A robot vacuum's tub holds its swinging wheel arm; x and depth run from the swing axis, y from the tub's motor-side face. The arm swings from 42° to 9.5° off x on journals 41 mm (y 0–2.8, the end of a motor sleeve that runs to y 29.3 and widens to 41.6 mm) and 5.2 mm across (to y 47.2), carries a 70 mm wheel (y 4.2–22.2) at radius 57.6, and at full bump lands its gearbox (y 27.5–44.3) at x 51, depth 18.8, with 102 N; its lever (y 28.8–32) reaches depth 31, has a 3.2 mm crossbar (y 25.7–35.3) at depth 24, and is pulled with 17.7 N by a 6.2 mm spring anchored at x 69.9, y 33, depth 25.5. Chassis screws of 3 mm stand at (104.6, 10.4), (−30.2, 23) and (30, 53.8), boss faces at depth 3.5, beside a T-slot at (−16.6, 40.4) turned 24°, and half bearings of the chassis, 20.65 and 2.75 mm in radius, close over the two journals; a 9.6 × 4.8 mm lever switch sits at (−17.6, 32.5), its base at depth 18.7, with a 2.2 mm screw at (−12, 37.3), and yearly need is 300,000.

Saddles, spring anchor, stops and screw ears all have to sit in one frame, so I mould them in one piece of ABS, with 1.8 mm walls, a 1.5 mm floor and 1° of draft.

- Both saddles are open U shapes with 0.15 to 0.2 mm of play a side, so the arm drops in without caps. In the robot, half bearings of the chassis close them, and hold the arm at half swing too.
- The gearbox's bay is 6.8 mm shallower than the wheel's. The spring lies in that step, on a hook moulded under the floor.
- The lever passes a slot 5.4 mm wide, whose end stops the arm at full drop. A notch lets the 9.6 mm crossbar through at half swing only; elsewhere the floor holds it.
- A rib across the gearbox's bay takes the 102 N at full bump.
- The front wall is thickened round the large saddle, to about 2.5 mm.
- Three ears 4.5 mm thick have recesses 8.1 mm wide for the screw heads. I fasten them with 3 mm washer-head screws, 7 mm across the head, which can shift 0.5 mm to either side to meet their bosses. The holes are 4.7 mm wide at the seat, so these heads bear on a ring of 1.15 mm, where a plain 5.6 mm pan head would bear on only 0.45 mm. A T-key locates the tub in the chassis.
- Ribs, fences and a screw boss hold the switch, and a window in the end wall admits its plug.

The model, in CadQuery:

```python
"""Tub. z runs up from the underside of the wheel bay's floor; the swing axis is at x = 0, z = 29, so depth is 29 - z.

PLATE_Z, PLATE_TOP, SEAM_Z and KEEPER_Z are the arm's sizes, and run along the tub's y.
HEEL is x along the arm, y from there toward the tub's floor, and radius.
"""

from math import acos, atan2, cos, degrees, dist, hypot, radians, sin, tan
import cadquery as cq

PIVOT_Z = 29
ARM_ANGLE = 42                      # at full drop, above the tub's length
SWING = 32.5                        # to full bump
DRAFT = 1
FINE_DRAFT = 0.7
TUB_WALL, TUB_FLOOR = 1.8, 1.5
LEDGE_Z, LIP_HEIGHT, LIP_INSET = 30, 1, 0.8
TUB_FROM, TUB_TO, GEAR_BAY_TO = -25, 99.5, 87
WHEEL_BAY_Y, GEAR_BAY_Y, PIVOT_WALL_Y = 26.4, 49, 46
GEAR_BAY_Z = 6.8
NEAR_END_R, FAR_END_R, BAY_END_R, TUB_EDGE_R = 9, 16, 5, 0.7
FRONT_JOG = 1
FRONT_WALL = [(TUB_FROM, FRONT_JOG, 4), (-14, FRONT_JOG, 3), (-11, 0, 3)]     # corners: x, y, radius
WHEEL_BAY = [*FRONT_WALL, (TUB_TO, 0, 3), (TUB_TO, WHEEL_BAY_Y, 3), (42, WHEEL_BAY_Y, 40), (TUB_FROM, 24, 2.6)]
GEAR_BAY = [(TUB_FROM, 12, 2.6), (GEAR_BAY_TO, 12, 2.6), (GEAR_BAY_TO, GEAR_BAY_Y, 6), (9.5, GEAR_BAY_Y, 2.6),
            (6.5, PIVOT_WALL_Y, 1.2), (-9.6, PIVOT_WALL_Y, 2.6), (-11.6, 42.6, 0.6), (TUB_FROM, 36.6, 3.5)]
RIM = [*FRONT_WALL, (TUB_TO, 0, 3), (TUB_TO, WHEEL_BAY_Y, 3), (GEAR_BAY_TO, WHEEL_BAY_Y, 1.5), *GEAR_BAY[2:]]
JOURNAL_PLAY = 0.15                 # a side
SADDLE_TO, SADDLE_LEAD = 2.8, 0.5
POCKET_R, POCKET_Y, POCKET_END = 6, 49.2, 47.6
EAR_THICK, EAR_R, EAR_HOLE, EAR_RECESS, EAR_RECESS_DEPTH, EAR_EDGE_R = 4.5, 6.4, 4.6, 8.2, 2.6, 0.4     # for 3 mm screws with 7 mm washer heads
FAR_EAR, NEAR_EAR, SIDE_EAR = (104.6, 10.4), (-30.2, 23), (30, 53.8)
GUSSET_Y, GUSSET_THICK = 5.5, 2.2
FIN_X, FIN_THICK, FIN_OUT, FIN_TOP = 26.8, 2.1, 5.3, 45.3
SLOT_FROM, SLOT_TO, SLOT_Y = -10, 13, (27.8, 33.2)
PAD_LENGTH, PAD_Y = 3, (25, 47.6)   # a rib from wall to wall that stops the gearbox at full bump
STEP_RIB_X, STEP_RIB_THICK, STEP_RIB_Y = -15, 1.2, 35
GROOVE, GROOVE_WIDTH, GROOVE_DEPTH = [(FIN_X, 0), (-12, 24)], 1.6, 0.3
LUG_AT, LUG_R, LUG_THICK = (-26.6, 38.8), 3.5, 3
KEY_AT, KEY_ANGLE, KEY_Z = (-16.6, 40.4), 24, 10                # T-key that slides into the chassis
KEY_WEB, KEY_OUT, KEY_WIDTH, KEY_THICK = 2.4, 4.2, 7, 1.8
EJECTOR_MARKS, EJECTOR_D = [(75.5, 36), (45, 36)], 6
TUB_HOOK_X, TUB_HOOK_Y, HOOK_POST, HOOK_TOE = 69.3, 33, 3, 3  # x of the face that the loop bears on
HOOK_GAP_Z = (2.2, 4.8)
PLATE_Z = 27.5
PLATE_TOP = 29.3
SEAM_Z = 32.5
SLEEVE_R = 20.5
HEEL = (49.5, 13, 14)               # the round that lands on the tub's pad
BOSS_R = 2.6
SCREW_PILOT = 1.8
KEEPER_R = 1.6
KEEPER_Z = (25.7, 35.3)
KEEPER_PASS = 0.4
SWITCH_AT, SWITCH_SIZE = (-17.6, 32.5, 10.3), (9.6, 4.8, 6)
SWITCH_SCREW = (-12, 37.3, 15.3)
SWITCH_EAR_R, SWITCH_EAR_THICK = 2.2, 1.5
NEST_WALL, NEST_TOP, NEST_PLAY = 1.3, 12.3, 0.1
PLUG_WINDOW = (4.6, 5)
BAY_FLOOR_Z = GEAR_BAY_Z + TUB_FLOOR


def polar(r, angle, at=(0, 0)):
    return (at[0] + r * cos(radians(angle)), at[1] + r * sin(radians(angle)))


def bearing(a, b):
    return degrees(atan2(b[1] - a[1], b[0] - a[0]))


def slope(angle):
    return tan(radians(angle))


def belt(circles, z=0, inset=0):
    """A wire that runs anticlockwise round circles (x, y, r) like a belt; a negative r is hollow."""
    circles = [(x, y, r - inset) for x, y, r in circles]
    ways = [bearing(a, b) - degrees(acos((a[2] - b[2]) / dist(a[:2], b[:2]))) for a, b in zip(circles, circles[1:] + circles[:1])]

    def on(c, way):
        return cq.Vector(*polar(c[2], way, c), z)

    edges = []
    for k, c in enumerate(circles):
        sweep = (ways[k] - ways[k - 1] + 180) % 360 - 180
        sweep += 360 * (c[2] > 0 > sweep)
        edges.append(cq.Edge.makeThreePointArc(on(c, ways[k - 1]), on(c, ways[k - 1] + sweep / 2), on(c, ways[k])))
        edges.append(cq.Edge.makeLine(on(c, ways[k]), on(circles[(k + 1) % len(circles)], ways[k])))
    return cq.Wire.assembleEdges(edges)


def rounded(corners):
    """The circles of an anticlockwise polygon with rounded corners (x, y, r)."""
    circles = []
    for a, b, c in zip(corners[-1:] + corners, corners, corners[1:] + corners[:1]):
        turn = (bearing(b, c) - bearing(a, b) + 180) % 360 - 180
        r = b[2] if turn > 0 else -b[2]
        circles.append((*polar(r / cos(radians(turn / 2)), bearing(a, b) + turn / 2 + 90, b), r))
    return circles


def oblong(x0, x1, y0, y1, r=0.5):
    return rounded([(x0, y0, r), (x1, y0, r), (x1, y1, r), (x0, y1, r)])


def turned(circles, angle, at=(0, 0)):
    return [(*polar(hypot(x, y), bearing((0, 0), (x, y)) + angle, at), r) for x, y, r in circles]


def slab(circles, z0, z1, inset=0):
    """A straight-sided solid from z0 up to z1."""
    return cq.Solid.extrudeLinear(belt(circles, z0, inset), [], cq.Vector(0, 0, z1 - z0))


def drafted(circles, z0, z1, inset=0, draft=DRAFT):
    """A solid that narrows from z0 to z1 by its draft."""
    return cq.Solid.makeLoft([belt(circles, z0, inset), belt(circles, z1, inset + abs(z1 - z0) * slope(draft))], True)


def post(at, r, z0, z1, draft=DRAFT):
    """A core pin, r at its root z0, that narrows toward z1."""
    height = abs(z1 - z0)
    return cq.Solid.makeCone(r, r - height * slope(draft), height, cq.Vector(*at, z0), cq.Vector(0, 0, z1 - z0))


def tub_body(inset, floor, top, edge=0):
    """Both bays as one solid: the outside, or with the wall and floor taken off, the room inside."""
    inset -= (top - LEDGE_Z) * slope(DRAFT)
    x, z, r = GEAR_BAY_TO - 0.2 - BAY_END_R, GEAR_BAY_Z + BAY_END_R, BAY_END_R - floor
    bay_end = (
        cq.Workplane("XZ")
        .moveTo(x, z - r)
        .threePointArc(polar(r, -45, (x, z)), (x + r, z))
        .lineTo(x + 30, z)
        .lineTo(x + 30, z - 10)
        .lineTo(x, z - 10)
        .close()
        .extrude(2 * GEAR_BAY_Y, both=True)
    )
    body = cq.Workplane(obj=drafted(rounded(RIM), top, GEAR_BAY_Z + floor, inset)).cut(bay_end)
    if edge:
        body = body.edges("|X").edges("<Z").edges(">Y").fillet(edge)
    side = [(TUB_FROM + 0.3, 0, NEAR_END_R), (TUB_TO - 0.5, 0, FAR_END_R), (TUB_TO + 0.6, 50, 3), (TUB_FROM - 0.9, 50, 3)]
    profile = slab(rounded(side), -2 * GEAR_BAY_Y, 2 * GEAR_BAY_Y, floor).moved(cq.Location(cq.Plane.XZ()))
    return body.union(drafted(rounded(WHEEL_BAY), top, floor, inset)).intersect(profile)


def saddle(r, y0, y1, top=None):
    """A U that holds a journal of radius r and opens toward the rim, with a lead-in at the height top."""
    plane = cq.Workplane("XZ", origin=(0, y1, 0))
    cut = (
        plane.moveTo(-r, PIVOT_Z)
        .threePointArc((0, PIVOT_Z - r), (r, PIVOT_Z))
        .lineTo(r, PIVOT_Z + r + 5)
        .lineTo(-r, PIVOT_Z + r + 5)
        .close()
        .extrude(y1 - y0)
    )
    if top:
        wide = r + SADDLE_LEAD
        lead = [(-r, top - SADDLE_LEAD), (r, top - SADDLE_LEAD), (wide, top), (-wide, top)]
        cut = cut.union(cq.Workplane("XZ", origin=(0, y1, 0)).polyline(lead).close().extrude(y1 - y0))
    return cut


def blunt(circles, z, draft):
    """An ear or key that hangs from the ledge down to z, where its edge is rounded."""
    return cq.Workplane(obj=drafted(circles, LEDGE_Z, z, draft=draft)).edges("<Z").fillet(EAR_EDGE_R)


def plug_window(x0, x1):
    """The way of the switch's plug through the end wall, narrowing from x0 to x1."""
    (_, y, z), (wide, high) = SWITCH_AT, PLUG_WINDOW
    z += SWITCH_SIZE[2] / 2
    window = drafted(oblong(y - wide / 2, y + wide / 2, z - high / 2, z + high / 2), x0, x1)
    return window.moved(cq.Location(cq.Plane.YZ()))


room = tub_body(TUB_WALL, TUB_FLOOR, LEDGE_Z + 2 * LIP_HEIGHT)
within_walls = tub_body(1, 1, LEDGE_Z)
ear_z, (x_switch, y_switch, z_switch), (l_switch, w_switch, _) = LEDGE_Z - EAR_THICK, SWITCH_AT, SWITCH_SIZE

tub = (
    tub_body(0, 0, LEDGE_Z, TUB_EDGE_R)
    .edges()
    .filter(lambda e: abs(e.Center().z) < 0.01 and e.Length() > 30)
    .fillet(TUB_EDGE_R)
    .union(slab(rounded(RIM), LEDGE_Z, LEDGE_Z + LIP_HEIGHT, LIP_INSET))
)

# three ears, the near one with a gusset
for at, way in ((FAR_EAR, 180), (NEAR_EAR, 0), (SIDE_EAR, 270)):
    tub = tub.union(blunt(turned([(0, 0, EAR_R), (9, 0.8 - EAR_R, 0.8), (9, EAR_R - 0.8, 0.8)], way, at), ear_z, DRAFT))
tub = tub.union(
    cq.Workplane("XY", origin=(0, 0, LEDGE_Z))
    .polyline([(TUB_FROM + 0.3, GUSSET_Y), (TUB_FROM + 0.3, NEAR_EAR[1]), polar(EAR_R - 0.3, 235, NEAR_EAR)])
    .close()
    .extrude(-GUSSET_THICK)
)

# side fin, thickest at the ledge
for into, end in ((TUB_WALL - 0.1, TUB_EDGE_R + 0.1), (LIP_INSET - 0.1, FIN_TOP)):
    tub = tub.union(drafted(oblong(FIN_X - FIN_THICK / 2, FIN_X + FIN_THICK / 2, -FIN_OUT, into, 0.45), LEDGE_Z, end, draft=FINE_DRAFT))

# pocket for the arm's small journal
tub = tub.union(
    saddle(POCKET_R, PIVOT_WALL_Y - 1, POCKET_Y + 1)
    .intersect(drafted(oblong(-8, 8, PIVOT_WALL_Y - 2, POCKET_Y), LEDGE_Z, PIVOT_Z - POCKET_R - 1))
)

# T-key and lug that locate the tub in the chassis
key_web = turned(oblong(-KEY_WEB / 2, KEY_WEB / 2, -1, KEY_OUT + 0.8), KEY_ANGLE, KEY_AT)
key_head = turned(oblong(-KEY_WIDTH / 2, KEY_WIDTH / 2, KEY_OUT, KEY_OUT + KEY_THICK, 0.8), KEY_ANGLE, KEY_AT)
tub = (
    tub.union(drafted(key_web, LEDGE_Z, KEY_Z + 0.5, draft=FINE_DRAFT))
    .union(blunt(key_head, KEY_Z, FINE_DRAFT))
    .union(slab([(*LUG_AT, LUG_R), (TUB_FROM + 3.5, 35, 2.5)], GEAR_BAY_Z, GEAR_BAY_Z + LUG_THICK))
)

# rib in the step
tub = tub.union(
    cq.Workplane("YZ", origin=(STEP_RIB_X, 0, 0))
    .polyline([(23, 1), (26.5, 1), (STEP_RIB_Y, GEAR_BAY_Z), (STEP_RIB_Y, GEAR_BAY_Z + 1), (23, GEAR_BAY_Z + 1)])
    .close()
    .extrude(STEP_RIB_THICK / 2, both=True)
)

# spring hook: base, post and toe
y0, y1, x0 = TUB_HOOK_Y - HOOK_POST / 2, TUB_HOOK_Y + HOOK_POST / 2, TUB_HOOK_X - HOOK_POST
tub = (
    tub.union(slab(oblong(x0 - 1.5, TUB_HOOK_X + HOOK_TOE, y0, y1), HOOK_GAP_Z[1], GEAR_BAY_Z))
    .union(slab(oblong(x0, TUB_HOOK_X, y0, y1, 1.2), *HOOK_GAP_Z))
    .union(slab(oblong(x0, TUB_HOOK_X + HOOK_TOE, y0, y1, 1.2), 0.3, HOOK_GAP_Z[0]))
    .cut(room)
)

# the front wall is thicker round its saddle
seat = cq.Workplane(
    obj=drafted(oblong(TUB_FROM + 1.2, SLEEVE_R + 3, 1.5, SADDLE_TO + 0.15), 1, LEDGE_Z, draft=FINE_DRAFT)
).intersect(within_walls)
tub = (
    tub.union(seat)
    .cut(slab(oblong(-POCKET_R - 0.2, POCKET_R + 0.2, PIVOT_WALL_Y - 3, PIVOT_WALL_Y), LEDGE_Z, LEDGE_Z + LIP_HEIGHT))
    .cut(saddle(SLEEVE_R + JOURNAL_PLAY, -1, SADDLE_TO + 1, LEDGE_Z + LIP_HEIGHT))
    .cut(saddle(BOSS_R + JOURNAL_PLAY, PIVOT_WALL_Y - 3, POCKET_END, LEDGE_Z))
)

# nest of the drop switch: two ribs to stand on, a side and an end fence, the boss for its screw and the window for its plug
x0, x1 = x_switch - l_switch / 2, x_switch + l_switch / 2 + NEST_PLAY
y0, y1 = y_switch - w_switch / 2 - NEST_PLAY, y_switch + w_switch / 2
boss_top = SWITCH_SCREW[2] - SWITCH_EAR_THICK
screw_boss = turned([(0, 0, SWITCH_EAR_R), (0, 2, SWITCH_EAR_R)], KEY_ANGLE, SWITCH_SCREW)
nest = (
    cq.Workplane(obj=drafted(oblong(x0 + 1.2, x0 + 1.2 + NEST_WALL, y0 - 1, y1 + 3), BAY_FLOOR_Z, z_switch))
    .union(drafted(oblong(x1 - 1, x1 - 1 + NEST_WALL, y0 - 1, y1 + 3), BAY_FLOOR_Z, z_switch))
    .union(drafted(oblong(TUB_FROM, x_switch + 1.5, y0 - NEST_WALL, y0), BAY_FLOOR_Z, NEST_TOP))
    .union(drafted(oblong(x1, x1 + NEST_WALL, y0, y1 + 2), BAY_FLOOR_Z, NEST_TOP))
    .union(drafted(screw_boss, BAY_FLOOR_Z, boss_top))
    .intersect(within_walls)
)
tub = (
    tub.union(nest)
    .cut(post(SWITCH_SCREW[:2], SCREW_PILOT / 2, boss_top, BAY_FLOOR_Z, FINE_DRAFT))
    .cut(plug_window(TUB_FROM - 0.5, x0))
)

# the gear bay's floor is scooped under the motor sleeve
tub = tub.cut(cq.Workplane("XZ", origin=(0, PLATE_TOP + 0.4, PIVOT_Z)).circle(SLEEVE_R + 0.55).extrude(10))

# pad under the gearbox's heel: the stop at full bump
(x, below, r), = turned([HEEL], SWING - ARM_ANGLE)
pad_top = PIVOT_Z - below - r - (SEAM_Z - PLATE_Z) * slope(DRAFT) - 0.03
tub = tub.union(drafted(oblong(x - PAD_LENGTH / 2, x + PAD_LENGTH / 2, *PAD_Y), BAY_FLOOR_Z, pad_top))

# slot for the arm's lever, whose end is the stop at full drop, and the notch for the lever's crossbar (KEEPER)
half = KEEPER_R + KEEPER_PASS
tub = (
    tub.cut(slab(oblong(SLOT_FROM, SLOT_TO, *SLOT_Y), GEAR_BAY_Z, BAY_FLOOR_Z))
    .cut(slab(oblong(-half, half, KEEPER_Z[0] - KEEPER_PASS, KEEPER_Z[1] + KEEPER_PASS), GEAR_BAY_Z, BAY_FLOOR_Z))
)

for at in (FAR_EAR, NEAR_EAR, SIDE_EAR):
    tub = (
        tub.cut(post(at, EAR_HOLE / 2 + 0.1, LEDGE_Z, ear_z))
        .cut(post(at, EAR_RECESS / 2, LEDGE_Z, LEDGE_Z - EAR_RECESS_DEPTH))
    )

groove = (
    cq.Workplane("XY")
    .rect(dist(*GROOVE) + 2, GROOVE_WIDTH)
    .extrude(GROOVE_DEPTH)
    .rotate((0, 0, 0), (0, 0, 1), bearing(*GROOVE))
    .translate(((GROOVE[0][0] + GROOVE[1][0]) / 2, (GROOVE[0][1] + GROOVE[1][1]) / 2, 0))
)
ejector_marks = (
    cq.Workplane("XY", origin=(0, 0, BAY_FLOOR_Z))
    .pushPoints(EJECTOR_MARKS)
    .circle(EJECTOR_D / 2)
    .extrude(-0.15)
)

result = tub.cut(groove).cut(ejector_marks)
```
